The wooden grip of a juicer's crank spins on this part, which stays in the crank for life.

Datum: z = 0 at the outer face of the crank's eye, grip toward +z.
- Eye: 12 mm thick, 6.5 mm hole, countersunk at 90° to 8 mm at z = 0.
- Grip: 82 mm long, 8.5 mm bore; it needs 1 mm of end play.
- Washer at the grip's outer end: 8.2 x 12 x 1 mm, to be held captive.
- Behind the eye a fixed frame passes at z = -17, and the crank can float 0.8 mm toward it.
- Hand force: 50 N across the pin, at worst at the grip's outer end.
- Wet hands, daily rinsing.
- Quantity: 20,000 a year.

A plain headed pin does this job, and at 20,000 a year cold heading forms it quickly from 304 wire with little waste.

The shank is 8 mm across and 84 mm long: grip, washer and 1 mm of play. An 11 mm head, 2.5 mm high, keeps the washer on.

At the crank the shank steps down through a 90° cone to a 6.5 mm tail. The cone seats in the countersink and fixes the pin's depth. The tail slips through the eye and is riveted over to a head 9 mm across and 1.5 mm high, swelling to fill the hole. That head ends at z = -13.5, which leaves 2.7 mm to the frame with the float taken up.

The weakest section is the 6.5 mm tail at the cone. With 50 N at the grip's outer end it sees 50 x 84 / 27 = 156 MPa, below the yield of soft 304.

CAD program (CadQuery, mm):

```python
"""Grip pin."""

import cadquery as cq

EYE_Z = (-14, -2)
GRIP_L = 82
PIN_D, PIN_HEAD, RIVET_HEAD, GRIP_WASHER = 8, (11, 2.5), (9, 1.5), (8.2, 12, 1)
GRIP_FLOAT = 1
PIN_TAIL = 6.5
PIN_L = GRIP_L + GRIP_FLOAT + GRIP_WASHER[2]


def pin_outline(tail_l, tail_d=PIN_TAIL):
    """Radius and z of the grip pin, from its tail to the top of its head."""
    tail, shank, head, top = tail_d / 2, PIN_D / 2, PIN_HEAD[0] / 2, PIN_L + PIN_HEAD[1]
    return [(0, -tail_l), (tail, -tail_l), (tail, tail - shank), (shank, 0), (shank, PIN_L), (head, PIN_L), (head, top - 1.2), (head - 0.6, top - 0.5), (head - 2, top), (0, top)]


eye_l = EYE_Z[1] - EYE_Z[0]
rivet_head = (
    cq.Workplane("XY", origin=(0, 0, -eye_l - RIVET_HEAD[1]))
    .circle(RIVET_HEAD[0] / 2)
    .extrude(RIVET_HEAD[1])
)
pin = (
    cq.Workplane("XZ")
    .polyline(pin_outline(eye_l))
    .close()
    .revolve(360, (0, 0, 0), (0, 1, 0))
    .union(rivet_head)
    .faces("<Z")
    .edges()
    .fillet(1)
)

result = pin
```
